A window cleaning robot must also hear its remote from the far side of the pane. For that, an infrared receiver looks down through the robot's floor, and this part closes the hole in front of it.

The floor is 2 mm thick, with its underside at z = 0 and the glass 19 mm below. The hole is 9.2 x 40.2 mm with corner radii of 1.6, its length along y, centred on the origin. The receiver's board lies 7 mm above the floor's inner face on two posts, 4.8 mm across, at y = ±26. A screw tower 9.7 mm across stands at x = 10.5, y = 0. Nothing may hang below the floor. Damp cloths turn nearby, so the hole has to stay shut to drips. The electronics shouldn't be visible. Yearly need: 50,000.

Infrared has to pass while the eye sees nothing, so it is moulded in polycarbonate darkened with a dye that lets infrared through. The usual carbon black would block it.

The plug is 9 x 40 mm and fills the floor's 2 mm, flush underneath, with 0.1 mm of play a side. A flange 1.2 mm thick rests on the inner face and is bonded there against drips.

The neighbours set the flange's shape. The screw tower begins 5.65 mm from the middle, so the flange is only 10.6 mm wide, a land of 0.7 mm on each long side. At the ends there is more room before the posts: 45 mm long gives 2.4 mm of land, and nearly half of the bond.

With flange and plug the piece would be 3.2 mm thick. A pocket of 6 x 37 mm from above leaves 1.6 mm of pane, which dims the signal less and cools evenly in the mould.

CAD program (build123d, mm):

```python
"""Receiver window."""

import math
from functools import cache
from build123d import *

DRAFT = 1.0
RIB_DRAFT = 0.6
PLATE = 2.0
STRIP_L = 40
STRIP_W = 9
FLANGE_T = 1.2


def tan(degrees):
    return math.tan(math.radians(degrees))


def oblong(at, length, width, z, r=0.0, turn=0.0):
    with BuildSketch(Plane.XY.offset(z)) as sketch:
        with Locations(at):
            if r >= min(length, width) / 2 - 1e-6:
                SlotOverall(max(length, width), min(length, width), rotation=turn + 90 * (width > length))
            elif r:
                RectangleRounded(length, width, r, rotation=turn)
            else:
                Rectangle(length, width, rotation=turn)
    return sketch.sketch


def bar(at, length, width, z0, z1, draft=RIB_DRAFT, r=0.0, turn=0.0, mode=Mode.ADD):
    """A rib, block or pocket, length x width at z0, that narrows by its draft toward z1."""
    lean = abs(z1 - z0) * tan(draft)
    loft([oblong(at, length, width, z0, r, turn), oblong(at, length - 2 * lean, width - 2 * lean, z1, r and r - lean, turn)], ruled=True, mode=mode)


@cache
def make_receiver_window():
    with BuildPart() as window:
        bar((0, 0), STRIP_W, STRIP_L, PLATE, 0, r=1.5)
        bar((0, 0), STRIP_W + 1.6, STRIP_L + 5, PLATE, PLATE + FLANGE_T, r=1.5)
        bar((0, 0), STRIP_W - 3, STRIP_L - 3, PLATE + FLANGE_T, PLATE - 0.4, DRAFT, r=1, mode=Mode.SUBTRACT)
    return window.part


result = make_receiver_window()
```
